A display head stands on a hot flow meter, and this piece joins them. z = 0 is its underside.

Below: a pad 50 x 42 with four M5 threads at 39 x 26. An O-ring 35 x 1.5, in a groove 34.5 to 38.5 across in the pad's top, seals against this piece's underside. A sensor 13 across rises to z = 14 in the middle. Its 2.5 mm lead needs room for three coils of 9 mm radius between z = 28 and 58.

Above: the head's collar has a 32 mm bore from z = 88.5 to 113.5, then 31 mm up to 121.5. Three M4 screws clamp at z = 93, their tips 14.5 from the axis. An M6 stop at z = 109.5 reaches to 14 from the axis. The head must turn to four quarter positions, never a full turn. Seals: O-ring 27.5 x 2, and a lead insert 23 x 8.

The pad may be at 180 °C; the head must stay under 70 in 50 °C air. A hand pushes 300 N sideways at z = 210, or 10 N m against the stop. Hosed down; 3,000 a year.

Stainless conducts heat poorly, so the neck is an investment casting in 304, with its seats and seal grooves machined. The hollow core is widest below, so it draws downward, and it houses the coiled lead.

The foot is 8 thick. Above it a cone runs from 45.5 x 37 to a 29 mm waist, notched to clear the four screws. Its wall is 2.7 mm at the thinnest. A 300 N push gives 36 N m at the waist, 19 MPa; the stop's groove, 26 mm over a 21 mm bore, sees at most 32 MPa.

The spigot is 31.9, then 30.9 at the nose. One groove takes the clamp screws' tips, so the head stays on even when they are slack. A second is crossed by a 6 mm bridge that meets the stop: 313° of turn, with the bridge between two quarter positions.

The O-ring's groove, 27.8 at its floor, gives 20% squeeze. The lead insert is pressed into a 21 mm seat and rests on a shoulder.

CAD program (FreeCAD, mm):

```python
"""Neck."""

import FreeCAD as App
import Part
from FreeCAD import Vector

CLEARANCE = {3: 3.4, 4: 4.3, 5: 5.5}
PAD_L, PAD_W, PAD_TOP, PAD_CORNER = 50, 42, 54, 2
FOOT_SCREWS = (39, 26)
FOOT_T, CONE_D, CONE_W, WAIST_D, WAIST_Z, NOTCH_R = 8, 45.5, 37, 29, 88.5, 5.7
SPIGOT_D, NOSE_D, NECK_H, CORE_D, LEAD_BORE, CORE_Z = 31.9, 30.9, 121.5, 29.5, 19, 30
SEAL_D, SEAL_H, SEAL_SEAT, SEAL_DROP = 23, 8, 21, 8  # a slit rubber insert, pushed down onto a shoulder
LOCK_GROOVE, STOP_GROOVE, RING_GROOVE, RING_Z = (29, 5), (26, 7), (27.8, 2.8), 117  # floor diameter and width
BRIDGE_W, BRIDGE_ANGLE = 6, 225  # the stop lies between two of the head's four quarter positions
HEAD_UP = 213.5
COLLAR_BORE = 32
NOSE_Z = -46
LOCK_Z = -66.5
STOP_Z = -50


def corners(length, width):
    """The four corners of a centred rectangle."""
    return [(x, y) for x in (-length / 2, length / 2) for y in (-width / 2, width / 2)]


def rounded_block(length, width, height, radius, x=0, y=0, z=0):
    """A block centred on (x, y), standing on z, with its upright edges rounded."""
    block = Part.makeBox(length, width, height, Vector(x - length / 2, y - width / 2, z))
    upright = [e for e in block.Edges if abs(e.tangentAt(e.FirstParameter).z) > 0.9]
    return block.makeFillet(radius, upright)


def band(inner, outer, z0, z1):
    """A ring between two diameters."""
    base = Vector(0, 0, z0)
    return Part.makeCylinder(outer / 2, z1 - z0, base).cut(Part.makeCylinder(inner / 2, z1 - z0, base))


def on_neck(z):
    """A height in the housing, measured from the neck's foot."""
    return z + HEAD_UP - PAD_TOP


def neck_outside():
    """A cone, notched for its four screws; a bridge crosses the stop groove."""
    stop = on_neck(STOP_Z)
    ellipse = Part.Ellipse(Vector(0, 0, FOOT_T), CONE_D / 2, CONE_W / 2).toShape()
    waist = Part.makeCircle(WAIST_D / 2, Vector(0, 0, WAIST_Z))
    cone = Part.makeLoft([Part.Wire([ellipse]), Part.Wire([waist])], True, False)
    spigot = Part.makeCylinder(SPIGOT_D / 2, NECK_H - WAIST_Z, Vector(0, 0, WAIST_Z))
    notches = [
        rounded_block(PAD_W, PAD_W, WAIST_Z - 2 * FOOT_T, NOTCH_R, x, y, FOOT_T)
        for x, y in corners(FOOT_SCREWS[0] + PAD_W - 2 * NOTCH_R, FOOT_SCREWS[1] + PAD_W - 2 * NOTCH_R)
    ]
    foot = rounded_block(PAD_L, PAD_W, FOOT_T, PAD_CORNER)
    bridge = Part.makeBox(
        SPIGOT_D, BRIDGE_W, STOP_GROOVE[1], Vector(0, -BRIDGE_W / 2, stop - STOP_GROOVE[1] / 2)
    ).rotated(Vector(0, 0, 0), Vector(0, 0, 1), BRIDGE_ANGLE)
    groove = band(
        STOP_GROOVE[0], SPIGOT_D + 2, stop - STOP_GROOVE[1] / 2, stop + STOP_GROOVE[1] / 2
    ).cut(bridge)
    return cone.fuse(spigot).cut(notches).fuse(foot).cut(groove)


def neck_core():
    foot = Part.makeCylinder(CORE_D / 2, CORE_Z)
    taper = Part.makeCone(CORE_D / 2, LEAD_BORE / 2, WAIST_Z - CORE_Z, Vector(0, 0, CORE_Z))
    bore = Part.makeCylinder(LEAD_BORE / 2, NECK_H - WAIST_Z, Vector(0, 0, WAIST_Z))
    return foot.multiFuse([taper, bore])


neck = (
    neck_outside()
    .cut(neck_core())
    .cut(band(NOSE_D, COLLAR_BORE + 1, on_neck(NOSE_Z) - 1.5, NECK_H))
    .removeSplitter()
)
rim = [
    e
    for e in neck.Edges
    if isinstance(e.Curve, Part.Circle)
    and abs(e.Curve.Center.z - NECK_H) < 1e-4
    and abs(e.Curve.Radius - NOSE_D / 2) < 1e-4
]
neck = neck.makeChamfer(0.8, rim)
for (floor, width), z in ((LOCK_GROOVE, on_neck(LOCK_Z)), (RING_GROOVE, RING_Z)):
    neck = neck.cut(band(floor, COLLAR_BORE + 1, z - width / 2, z + width / 2))

screw_holes = [Part.makeCylinder(CLEARANCE[5] / 2, FOOT_T, Vector(x, y, 0)) for x, y in corners(*FOOT_SCREWS)]
seal_seat = Part.makeCylinder(
    SEAL_SEAT / 2, SEAL_DROP + SEAL_H - 2, Vector(0, 0, NECK_H - SEAL_DROP - SEAL_H)
).fuse(Part.makeCone(SEAL_SEAT / 2, SEAL_D / 2, 2, Vector(0, 0, NECK_H - 2)))

result = neck.cut(screw_holes).cut(seal_seat).removeSplitter()
Part.show(result)
```
